This cap covers the charging socket in a toy submarine's nose and is also the tip of the boat. A child takes it out for every charge. Datum: front of the boat on its axis; x aft, mm.

- Seat: flat face at x 2.3, 12.5 across.
- Mouth: 7.8 across, x 2.3 to 3.7. Behind it the well widens to 9.
- The socket's front is at x 5.3 and must not be touched.
- Pushing the plug in traps air, which pushes back with about 1.5 N. The plug must stay in, even with soapy water on it.
- A fingernail lifts it by the rim, from a slot in the seat's lower edge: 5.5 wide, 0.7 deep, and open outward from 4.9 below the axis.
- Takes the first knock when the boat runs into a wall.
- Down to 0.5 m of fresh water, 10 to 40 °C.
- 200,000 a year.

Silicone suits all three jobs: it seals, it snaps, and it softens a bump. The plug is compression-moulded at 40 Shore A.

Its neck is 8.3 mm across in the 7.8 mm mouth, so it is squeezed by 0.25 mm all round and seals there. Behind the mouth an 8.8 mm bead catches by 0.5 mm. I estimate that it holds with about 8 N when soapy, five times the push of the trapped air; samples must confirm it.

A 4.6 mm hollow in the stem lets the bead fold inward on its way through, and lets it be stripped from the mould. The stem ends at x 5.1, 0.2 mm short of the socket.

The domed cap is 11.9 mm across and bears on the flat seat. Its rim reaches up to 1.05 mm over the slot, which gives the fingernail its hold. The mould parts at that shoulder, so no flash lies on the sealing neck.

CAD program (CadQuery, mm):

```python
"""Nose plug. The cap over the charging socket, of 40 Shore A: its bead holds with about 8 N when soapy, and the air that it shuts in pushes with 1.5."""

import math

import cadquery as cq

NOSE_X = 2.3
NOSE_R = 6.25
GAP, LEAD_IN = 0.05, 0.3  # glue gap and play between mouldings, on each side; chamfer on spigots and bores
MOUTH_D = 7.8
MOUTH_X = 3.7
SOCKET_X = 5.3
PLUG_NECK_D, PLUG_BEAD_D, PLUG_HOLLOW_D = 8.3, 8.8, 4.6  # the bead catches 0.5 behind the mouth

neck, bead, rim, end = PLUG_NECK_D / 2, PLUG_BEAD_D / 2, NOSE_X - 0.3, SOCKET_X - 0.2
rim_r = NOSE_R - 0.3
dome_r = (rim**2 + rim_r**2) / (2 * rim)  # the dome is a sphere centred on the axis
half = math.asin(rim_r / dome_r) / 2
stem = [(NOSE_X, neck), (MOUTH_X, neck), (MOUTH_X + 2 * GAP, bead), (MOUTH_X + 0.4, bead), (end, MOUTH_D / 2 - LEAD_IN)]

plug = (
    cq.Workplane("XY")
    .moveTo(0, 0)
    .threePointArc((dome_r * (1 - math.cos(half)), dome_r * math.sin(half)), (rim, rim_r))
    .polyline(
        [(NOSE_X, rim_r), *stem, (end, PLUG_HOLLOW_D / 2), (rim, PLUG_HOLLOW_D / 2 - 2 * GAP), (rim, 0)],
        includeCurrent=True,
    )
    .close()
    .revolve(360, (0, 0, 0), (1, 0, 0))
)
# a nick in its rim, only 0.2 deep; the fingernail goes under the rim, not in here
nick = cq.Workplane("YZ").moveTo(-NOSE_R, 1.6).circle(1.4 / 2).extrude(NOSE_X)

result = plug.cut(nick)
```
